Middle section of a waterproof steering servo's case; it also carries off the motor's heat. Datum: centre of the lower joint face, z up, mm.
- Covers: outline 40.5 x 20.5, joints at z = 0 and 21.5. Passes a 41 x 21 opening.
- Below: a 0.7 cord seal lies 0.4 to 1.3 inside the outline in a 0.52 deep rebate, open inwards; this part must back it. Locating ribs reach z = 0.48, outer faces at y = ±8.5 and x = 18.5.
- Above: a gear carrier, 37.94 x 17.94 with corners cut 5.3 and a press fit of 0.02 a side, stands on z = 16, held by two M1.6 screws at (0, ±6) reaching 3.2 deep. The top cover's posts fill those corners, 2.5 deep. Its 0.7 cord seal lies on this part's top face, 0.4 to 1.3 inside the outline.
- Motor: 17 diameter, axis x = 8.85, from z = 16 down through the base; 22 W for 8 s when jammed.
- Sensor: 10 square at x = -10, hanging 7 below z = 16.
- Four 2 mm screws at (±17.5, ±7.5), 150 N each.
- Mud and water. 50,000 a year.

The motor's 22 W has to leave through this wall, so it is aluminium. Everything below the gear carrier has one constant section, which at 50,000 a year justifies an extrusion die: 6063-T6, sawn, milled, tapped and anodised.

The motor pocket is 17.2 mm, which leaves 1.65 mm of side wall, as do the screw holes; elsewhere below the carrier the outer wall is 2.0 mm, milled to 1.7 mm at the lower cover's ribs. The web between pocket and bay is 0.9 mm. Closed screw holes would need die cores only 2.2 mm thick, so each channel opens into the bay or the motor pocket through a 1.4 mm gap.

Milling adds what a die can't. The carrier's seat is sunk 5.5 mm from the top, and its corners are opened 2.7 mm deep, so the 2.5 mm posts never bottom. Carrier and top cover therefore locate in the same metal. At the lower end a 0.52 mm lip stands 1.3 mm inside the outline and backs the seal. Its inner wall leaves the cover's ribs 0.05 mm. An extrusion of this size varies by about ±0.2 mm, so if these faces were left as extruded, the wall could foul the ribs by 0.15 mm, and the pocket could come out no wider than the 17 mm motor. The die therefore has a 16.8 mm pocket, which is bored out to 17.2 mm, and a 2.0 mm outer wall, so that there is always metal to mill. At the ribs the inner wall is milled to y = ±8.55 and x = 18.55, from the lip's edge up to z = 0.6. A 3 mm cutter does this in three cuts 8 mm long, centred on x = -10.3 at the sides and on y = 0 at the end, where the ribs stand in pairs. The M1.6 holes are drilled 5 mm and tapped 4 mm, in bosses beside the pocket.

CAD program (build123d, mm):

```python
"""Middle case. Origin on the lower seam."""

import math
from build123d import *

CASE_L, CASE_R = 40.5, 1.0
CASE_W = 20.5
MIDDLE_H = 21.5
LEAD_IN = 0.3
SCREW_X, SCREW_Y = 17.5, 7.5
SCREW_HOLE = 2.2
GROOVE_LAND = 0.4
GROOVE_W = 0.9
GROOVE_DEPTH = 0.52
BAY_INSET = GROOVE_LAND + GROOVE_W
BAY_CUT, BAY_R = 5.3, 2.5
POST_H = 2.5
POST_CLEAR = 0.2
STAGES = [(0.3, 9, 45), (0.3, 11, 49), (0.4, 10, 35), (0.5, 10, 33)]
CENTRES = [module * (pinion + wheel) / 2 for module, pinion, wheel in STAGES]
OUTPUT_X = -10.0
CENTRE_X = OUTPUT_X + CENTRES[3]
MOTOR_X = CENTRE_X + CENTRES[0]
DECK_Z = -5.5
CASE_WALL, CASE_CUT, WEB_T, DECK_BOSS = 2.0, 5.0, 0.9, 1.6  # the last reaches from each deck screw's axis
POCKET_OPEN_X, CHANNEL_GAP, DIE_R = 13.5, 1.4, 0.4
# The bottom cover's ribs stand in pairs, about this x at the sides and y = 0 at the end; the wall is milled to RIB_WALL there
RIB_X, RIB_WALL, RIB_CUT_L, RIB_CUT_TOP, CUTTER_D = -10.3, 1.7, 8.0, 0.6, 3.0
DECK_SCREW_Y = 6.0
DECK_THREAD_L = 4.0
DECK_DRILL_L = 5.0
MOTOR_D = 17.0
SMALL_SCREW = 1.6
SMALL_PITCH = 0.35
POCKET_D = MOTOR_D + 0.2
DIE_POCKET_D = POCKET_D - 0.4  # as extruded, with metal left to bore
DOWNWARD = (Align.CENTER, Align.CENTER, Align.MAX)
SCREWS = [(sx * SCREW_X, sy * SCREW_Y) for sx in (-1, 1) for sy in (-1, 1)]
DECK_SCREWS = [(0, -DECK_SCREW_Y), (0, DECK_SCREW_Y)]


def case_outline(z, inset=0.0):
    with BuildSketch(Plane.XY.offset(z)) as outline:
        RectangleRounded(CASE_L - 2 * inset, CASE_W - 2 * inset, CASE_R)
    return outline.sketch


def bay_outline(z, inset=0.0, cut=BAY_CUT):
    """The octagon that the deck, its seat in the middle case and the top cover share."""
    with BuildSketch(Plane.XY.offset(z)) as outline:
        Rectangle(CASE_L - 2 * BAY_INSET, CASE_W - 2 * BAY_INSET)
        chamfer(outline.vertices(), cut)
        fillet(outline.vertices(), BAY_R)
        if inset:
            offset(amount=-inset)
    return outline.sketch


def seam_loop(z, inset):
    """A loop along the case's wall that turns about the four screws."""
    with BuildSketch(Plane.XY.offset(z)) as loop:
        RectangleRounded(CASE_L - 2 * inset, CASE_W - 2 * inset, CASE_L / 2 - SCREW_X - inset)
    return loop.sketch


def case_profile(pocket_d):
    """The extruded section: a motor pocket, a bay for the electronics and four open screw channels."""
    with BuildSketch() as web:  # runs round the motor's pocket, with a boss at each side for a deck screw
        with Locations((POCKET_OPEN_X, 0)):
            Rectangle(POCKET_OPEN_X + DECK_BOSS, CASE_W, align=(Align.MAX, Align.CENTER))
        Rectangle(CASE_L, 2 * (DECK_SCREW_Y - DECK_BOSS), mode=Mode.SUBTRACT)
        with Locations((MOTOR_X, 0)):
            Circle(POCKET_D / 2 + WEB_T)
        with Locations((POCKET_OPEN_X, 0)):
            Rectangle(CASE_L, CASE_W, align=(Align.MIN, Align.CENTER), mode=Mode.SUBTRACT)
    with BuildSketch() as voids:
        Rectangle(CASE_L - 2 * CASE_WALL, CASE_W - 2 * CASE_WALL)
        chamfer(voids.vertices(), CASE_CUT)
        add(web.sketch, mode=Mode.SUBTRACT)
        for x, y in SCREWS:
            with Locations(Location((x, y), math.degrees(math.atan2(-math.copysign(1, y), -math.copysign(1, x))))):
                Circle(SCREW_HOLE / 2)
                Rectangle(3, CHANNEL_GAP, align=(Align.MIN, Align.CENTER))
        fillet(voids.vertices(), DIE_R)
        with Locations((MOTOR_X, 0)):
            Circle(pocket_d / 2)
    with BuildSketch() as profile:
        add(case_outline(0))
        add(voids.sketch, mode=Mode.SUBTRACT)
    return profile.sketch


def rib_cuts(z):
    """The cutter's three paths along the inner wall, one at each pair of the bottom cover's ribs."""
    inset = RIB_WALL + CUTTER_D / 2
    with BuildSketch(Plane.XY.offset(z)) as cuts:
        with Locations((RIB_X, inset - CASE_W / 2), (RIB_X, CASE_W / 2 - inset)):
            SlotOverall(RIB_CUT_L, CUTTER_D)
        with Locations((CASE_L / 2 - inset, 0)):
            SlotOverall(RIB_CUT_L, CUTTER_D, rotation=90)
    return cuts.sketch


seat, core = MIDDLE_H + DECK_Z, SMALL_SCREW - SMALL_PITCH
with BuildPart() as case:
    extrude(case_profile(DIE_POCKET_D), MIDDLE_H)
    extrude(case_profile(DIE_POCKET_D) & seam_loop(0, BAY_INSET), GROOVE_DEPTH, dir=(0, 0, -1))  # lip that holds the lower seam ring
    extrude(rib_cuts(RIB_CUT_TOP), RIB_CUT_TOP + GROOVE_DEPTH, dir=(0, 0, -1), mode=Mode.SUBTRACT)  # room for the bottom cover's ribs
    extrude(bay_outline(seat), -DECK_Z, mode=Mode.SUBTRACT)  # seat of the deck
    extrude(seam_loop(MIDDLE_H, BAY_INSET), -POST_H - POST_CLEAR, mode=Mode.SUBTRACT)  # its corners, for the top cover's posts
    with Locations((MOTOR_X, 0, seat)):
        Cylinder(POCKET_D / 2, seat + GROOVE_DEPTH, align=DOWNWARD, mode=Mode.SUBTRACT)  # bored to size, right through the lip
        Cone(POCKET_D / 2, POCKET_D / 2 + LEAD_IN, LEAD_IN, align=DOWNWARD, mode=Mode.SUBTRACT)
    with Locations(*[(x, y, seat) for x, y in DECK_SCREWS]):
        Cylinder(SMALL_SCREW / 2, DECK_THREAD_L, align=DOWNWARD, mode=Mode.SUBTRACT)
        Cylinder(core / 2, DECK_DRILL_L, align=DOWNWARD, mode=Mode.SUBTRACT)

result = case.part
```
